A short spare wand rides upright on the handle of a washer cart, held by two clips, and is pulled off and pushed back by hand. The wand is a 12 mm steel tube and weighs about 0.4 kg with its nozzle.

The clip sits on the side of a round 32 mm handle tube. Measured from that tube's outer face, the wand's axis is 19 mm out and parallel to the tube. One 3.5 mm tapping screw enters the handle tube; its head is 6.6 mm across and 2.9 mm high, and the wand must not touch it.

The cart is wheeled over steps, and its engine shakes it. Rain and detergent get everywhere. We build 20,000 carts a year, so 40,000 clips.

It must snap open by hand again and again and not rust, which suggests spring strip: stainless 301, 0.6 mm thick and 20 mm wide.

The strip starts as a flat back with a 3.8 mm hole for the screw. Both arms loop outward, run forward and fold back in to form two jaws round the wand. The loops make each arm long, so opening it bends a long strip a little and not a short one a lot.

As drawn, the mouth is 7.8 mm wide, but the jaws' flats then stand 5.7 mm from the wand's axis, 0.3 mm inside its 6 mm radius. The seated wand holds each jaw about 0.33 mm further out and the mouth at about 8.5 mm, so the 12 mm tube must push each side out by about 1.75 mm more to leave. Each arm is bent 4 degrees further in than it sits, so the jaws pinch the wand and stop rattle. Their ends stay well in front of the screw's head.

Every bend has a 2.5 mm inside radius, about four thicknesses, which hard strip stands. The strip is pierced, cropped and formed on a multi-slide.

The part in CadQuery (millimetres):

```python
"""Wand clip."""

import math

import cadquery as cq

CLIP_T = 0.6
CLIP_R = 2.5
CLIP_H = 20
CLIP_HOLE = 3.8
CLIP_ARM = [(0.3, 10), (11, 19), (27, 18), (28, 2.6), (19, 6.55), (12.5, 3.7)]
CLIP_PATH = [(x, -y) for x, y in CLIP_ARM[::-1]] + CLIP_ARM


def strip(middle, thickness, radius):
    """The edge view of a bent sheet, from the corners of its middle line."""
    corners = [cq.Vector(x, y) for x, y in middle]
    runs = [(q - p).normalized() for p, q in zip(corners, corners[1:])]
    bend = radius + thickness / 2

    # Ends of the straight runs, each with the direction of its run
    ends = [(corners[0], runs[0])]
    for corner, u, v in zip(corners[1:-1], runs, runs[1:]):
        setback = bend * math.tan(u.getAngle(v) / 2)
        ends += [(corner - u * setback, u), (corner + v * setback, v)]
    ends.append((corners[-1], runs[-1]))

    left, right = [
        [(p.x - d.y * offset, p.y + d.x * offset) for p, d in ends]
        for offset in (thickness / 2, -thickness / 2)
    ]

    section = cq.Workplane("XY").moveTo(*right[0])
    for side in (left, right[::-1]):
        section = section.lineTo(*side[0])
        for start, end in zip(side[1:-1:2], side[2:-1:2]):
            section = section.lineTo(*start).tangentArcPoint(end, relative=False)
        section = section.lineTo(*side[-1])
    return section.close()


clip = strip(CLIP_PATH, CLIP_T, CLIP_R).extrude(CLIP_H / 2, both=True)
clip = clip.cut(cq.Workplane("YZ").circle(CLIP_HOLE / 2).extrude(2, both=True))

result = clip
```
